- Keeps grass and stones from a belt drive under a mower deck, just above the spinning blades.
- Datum: the deck's flat underside, and the engine shaft's axis; "behind" is toward the generator.
- Engine pulley: 131 mm across. Generator pulley: 96 across, 296 behind, and up to 306 when the belt is tensioned.
- Both pulleys lie 3 to 25 below the deck. The generator's bolt head reaches 28.4 below.
- The blades' bolts sweep past 51 below the deck.
- A 90 mm hub neck turns on the engine's axis and must pass through.
- Two M8 threaded bosses stand on the centre line, 110 and 205 behind, with their faces 32 below.
- It must come off for a belt change, once the cutter bar below it is unbolted. One per machine, 200 a year.

There are 22.6 mm between the generator's bolt head and the blade bolts, and the cover has to lie in that gap. A shallow pan does it: 35 mm deep overall, with a 3 mm floor. That leaves 3.6 mm above the floor and 16 mm below it.

The pan is S235, laser-cut and folded up on four sides, 152 wide and 446 long. Its rim bears on the deck. Inside, it clears the engine pulley by 7.7 mm at each side, and the generator pulley by 11 mm at the rear with the belt at full tension.

The floor rests on the two bosses as the rim meets the deck, so two M8 bolts through 9 mm holes hold it without bending it.

The hub's neck passes through a 94 mm hole with 2 mm all round, so the cutter bar must come off first. The corners are welded shut. Walls that end with their bends would save the welding, but leave a slot 5 mm wide at each corner, which lets in chopped grass and small stones. So above the bends the end walls run on to 152 mm and the side walls to 439, which leaves 0.5 mm between them for the weld. At the foot of each corner, where the bends end, there is still a hole 3.5 mm square. The same weld fills it, against a copper bar held inside. At the rim the weld is ground flush, so that the pan still bears on the deck.

The model, in CadQuery:

```python
"""Belt cover. A pan whose rim bears on the deck plate; only the hub's neck passes through it.

z = 0 is the underside of the pan's floor, 35 mm below the deck, and z points up.
The engine shaft's axis is at x = y = 0, and the generator lies toward -y.
"""

import cadquery as cq

CLEAR = {3: 3.4, 4: 4.5, 5: 5.5, 6: 6.6, 8: 9, 10: 11, 12: 13.5}
WALL_T = 3
DECK_T = 5
DECK_H = 90
BELT_COVER_W = 152
BELT_COVER_Y = (-368, 78)
BELT_COVER_Z = 50
COVER_BOSS_Y = (-205, -110)
BLADE_HUB_D = 90

SKIRT_H = DECK_H - DECK_T

(rear, front), rim, inset = BELT_COVER_Y, SKIRT_H - BELT_COVER_Z, 2 * WALL_T + 0.5
length, middle = front - rear, (rear + front) / 2


def folded(run, width):
    """A bent sheet: a channel that runs along x, open at the top."""
    outer = (
        cq.Workplane("XY")
        .box(run, width, rim, centered=(True, True, False))
        .edges("|X and <Z")
        .fillet(2 * WALL_T)
    )
    inner = (
        cq.Workplane("XY", origin=(0, 0, WALL_T))
        .box(run, width - 2 * WALL_T, rim - WALL_T, centered=(True, True, False))
        .edges("|X and <Z")
        .fillet(WALL_T)
    )
    return outer.cut(inner)


# above their bends the walls run on into the corners, which are welded shut from the rim down to the floor
end_walls = (
    cq.Workplane("XY", origin=(0, middle, 2 * WALL_T))
    .rarray(1, length - WALL_T, 1, 2)
    .rect(BELT_COVER_W, WALL_T)
    .extrude(rim - 2 * WALL_T)
)
side_walls = (
    cq.Workplane("XY", origin=(0, middle, 2 * WALL_T))
    .rarray(BELT_COVER_W - WALL_T, 1, 2, 1)
    .rect(WALL_T, length - 2 * (WALL_T + 0.5))
    .extrude(rim - 2 * WALL_T)
)
holes = (
    cq.Workplane("XY")
    .circle((BLADE_HUB_D + 4) / 2)
    .pushPoints([(0, y) for y in COVER_BOSS_Y])
    .circle(CLEAR[8] / 2)
    .extrude(WALL_T)
)

cover = (
    folded(BELT_COVER_W - 2 * inset, length)
    .union(folded(length - 2 * inset, BELT_COVER_W).rotate((0, 0, 0), (0, 0, 1), 90))
    .translate((0, middle, 0))
    .union(end_walls)
    .union(side_walls)
    .cut(holes)
)

result = cover
```
